- Left half of a hollow rail that carries a mower carrier's deck links and front wheel. Its mirror image is welded to it.
- Datum: fold pivot; x forward, z up; mm.
- Arm: 40 square, centre z = 4, ending at x = 20. It lies between the halves, 44 apart inside. The rail folds up round it by 85° and stops before 105°.
- M12 pivots: (0,0), (165,14), (337,−6).
- 10 mm lock pins: (−152,0), (−7,43), (380,31), (368,46), (384,47), (396,32).
- M8 ties: (−109,−22), (−35,−22), (50,46).
- 98 mm links hang from the last two pivots. At level, a 20 mm ring on the rear link's end must meet a stop.
- Crossbar or outrigger, 40 x 60, at (456,22) or (440,22); cable grommet, 16 mm hole, at (446,35); M10 lifting eye on top at x = 294.
- Load: 620 N at the first lock pin. Outdoors. 600 a year.

Closed on top and open below, the rail would be a U 44 mm wide inside and up to 98 mm deep, which our brake can't bend. So each half is an L of 4 mm S355 with one bend, and a weld joins them along the top.

- **Top:** it starts 36 mm ahead of the pivot. Behind that the rail is an open fork, so the arm can swing out; at about 100° the top's edge meets the arm and stops the fold.
- **Fork:** 57 mm high. At the second tie hole 46 mm of it is left above the hole. Half of 620 N × 117 mm bends it: 36,300 / 1400 = 26 MPa.
- **Notch:** the lower edge rises to z = 24 above the rear link's end, which is the ring's stop.
- **Pivot holes:** 12.1 mm, drilled in line through both halves after welding, so that distortion doesn't tilt the bolts.

It also has two spare 9 mm holes and two at its nose.

The model, in build123d:

```python
"""Rail left half.

x runs forward from the rear axle and z up from the floor, so the fold pivot lies at x = 692, z = 287. y = 0 is the middle of the rail, where the halves meet.
"""

import math
from build123d import *

STEER_X, STEER_Y = 1268, 414
RAIL_Y = 208  # middle of each arm and rail
CLEAR = {3: 3.4, 4: 4.5, 5: 5.5, 6: 6.6, 8: 9, 10: 11, 12: 13}
DOWN = (Align.CENTER, Align.CENTER, Align.MAX)


def drill(d, spots, plane=Plane.XY, depth=None):
    """Holes at spots of the plane: right through, or so deep below it."""
    with Locations(*[plane * Pos(*spot) for spot in spots]):
        Cylinder(d / 2, depth or 1000, align=DOWN if depth else Align.CENTER, mode=Mode.SUBTRACT)


def face_at(z, up=1):
    return Plane((0, 0, z), (1, 0, 0), (0, 0, up))


def outline(points, radius=0):
    """A flat shape through its corners, all rounded alike."""
    face = Face(Wire.make_polygon(points))
    face = face if face.normal_at().Z > 0 else Face(Wire.make_polygon(points[::-1]))
    return face.fillet_2d(radius, face.vertices()) if radius else face


def bend(wall, a, b, angle, t, radius=None):
    """Bends the sheet that lies on the plane wall at its edge from a to b (the metal is on the right). Gives the plane of the next wall: x along the edge, y away from it."""
    along, radius = Vector(b) - Vector(a), radius or t
    edge = Plane(wall.from_local_coords(a), wall.from_local_coords(along) - wall.origin, wall.z_dir)
    hinge = Axis(edge.origin + edge.z_dir * (t + radius if angle > 0 else -radius), edge.x_dir * math.copysign(1, angle))
    cut = Face(Wire.make_polygon([edge.from_local_coords(p) for p in ((0, 0, 0), (along.length, 0, 0), (along.length, 0, t), (0, 0, t))]))
    revolve(cut, hinge, abs(angle))
    swing = Axis((0, 0, 0), hinge.direction)
    return Plane(hinge.position + (edge.origin - hinge.position).rotate(swing, abs(angle)), edge.x_dir, edge.z_dir.rotate(swing, abs(angle)))


def flange(wall, a, b, angle, t, length, radius=None):
    """A bend, and a square wall of that flat length beyond it."""
    beyond, width = bend(wall, a, b, angle, t, radius), math.dist(a, b)
    extrude(beyond * outline([(0, 0), (width, 0), (width, length), (0, length)]), t)
    return beyond


LEAD_HOLE = 16
CABLE_Z = 322
ARM = 40
ARM_Z = 291
FOLD, FOLD_PIN = (692, 287), (540, 287)
SERVICE_HOLE = (685, 330)
TIE_SPACER = (12, 1.5)
RAIL_W, RAIL_T, RAIL_TOP, RAIL_TAIL_R, WEB_X = 52, 4, 356, 10, (728, 1205)
RELIEF_Z, NOTCH_Z = RAIL_TOP - 10, 311
RAIL_SIDE = [(512, 258), (716, 258), (746, NOTCH_Z), (816, NOTCH_Z), (836, 279), (895, 279), (902, 301), (954, 301), (1000, 258), (1070, 258), (1090, 277), (1204, 277), (1234, 307), (1234, 335),
             (1220, RELIEF_Z), (WEB_X[1], RELIEF_Z), (WEB_X[1], RAIL_TOP + 10), (WEB_X[0], RAIL_TOP + 10), (WEB_X[0], RELIEF_Z), (683, RELIEF_Z), (664, 315), (512, 315)]
TIE_BOLTS = [*((x, ARM_Z - (ARM + TIE_SPACER[0]) / 2) for x in (583, 657)), (742, 333)]  # the spacers of the first two bear under the arm
REAR_PIVOT, FRONT_PIVOT = (857, 301), (1029, 281)
HEIGHT_PIN, HEIGHT_HOLES = (1072, 318), [(1060, 333), (1076, 334), (1088, 319)]
SPARE_HOLES, NOSE_HOLE, TIP_HOLE = [(981, 319), (996, 319)], (1198, 333), (1222, 328)
PIVOT_D, PIN_D, EYE_X = 12, 10, 986
OUTRIGGER_ANGLE = 53
RAIL_OUT = RAIL_Y + RAIL_W / 2
OUTRIGGER_L = (STEER_Y - RAIL_OUT) / math.sin(math.radians(OUTRIGGER_ANGLE))
OUTRIGGER_X = STEER_X - OUTRIGGER_L * math.cos(math.radians(OUTRIGGER_ANGLE))
RAIL_LEAD = (OUTRIGGER_X + 6, CABLE_Z)


def channel(web, width, t, start, end, depth, half=False):
    """A U along x, or one half of it, with its web on the plane and its legs bent up from there."""
    y = width / 2 - 2 * t
    extrude(web * outline([(start, 0 if half else -y), (end, 0 if half else -y), (end, y), (start, y)]), t)
    flange(web, (start, y), (end, y), 90, t, depth)
    if not half:
        flange(web, (end, -y), (start, -y), 90, t, depth)


RAIL_WEB = face_at(RAIL_TOP, -1)


def make_rail_right_half():
    with BuildPart() as rail:
        channel(RAIL_WEB, RAIL_W, RAIL_T, RAIL_SIDE[0][0] - 10, STEER_X, 100, half=True)  # too deep for the brake as one U, so welded along its top
        with BuildSketch(Plane.XZ) as side:
            add(outline(RAIL_SIDE))
            fillet(side.vertices().filter_by_position(Axis.X, FOLD_PIN[0], STEER_X), 2)
            fillet(side.vertices().group_by(Axis.X)[0], RAIL_TAIL_R)
        extrude(amount=RAIL_W, both=True, mode=Mode.INTERSECT)
        drill(PIVOT_D + 0.1, [FOLD, REAR_PIVOT, FRONT_PIVOT], Plane.XZ)
        drill(PIN_D + 0.3, [FOLD_PIN, SERVICE_HOLE, HEIGHT_PIN, *HEIGHT_HOLES], Plane.XZ)
        drill(8.2, TIE_BOLTS, Plane.XZ)
        drill(9, SPARE_HOLES, Plane.XZ)
        drill(6, [TIP_HOLE], Plane.XZ)
        drill(13, [NOSE_HOLE], Plane.XZ)
        drill(LEAD_HOLE, [RAIL_LEAD], Plane.XZ)  # the steering cable's way, and the tubes' vent
        drill(CLEAR[10], [(EYE_X, 0)], RAIL_WEB.offset(RAIL_T), RAIL_T)
    return rail.part


with BuildPart() as rail:
    add(mirror(make_rail_right_half(), Plane.XZ, mode=Mode.PRIVATE))

result = rail.part
```
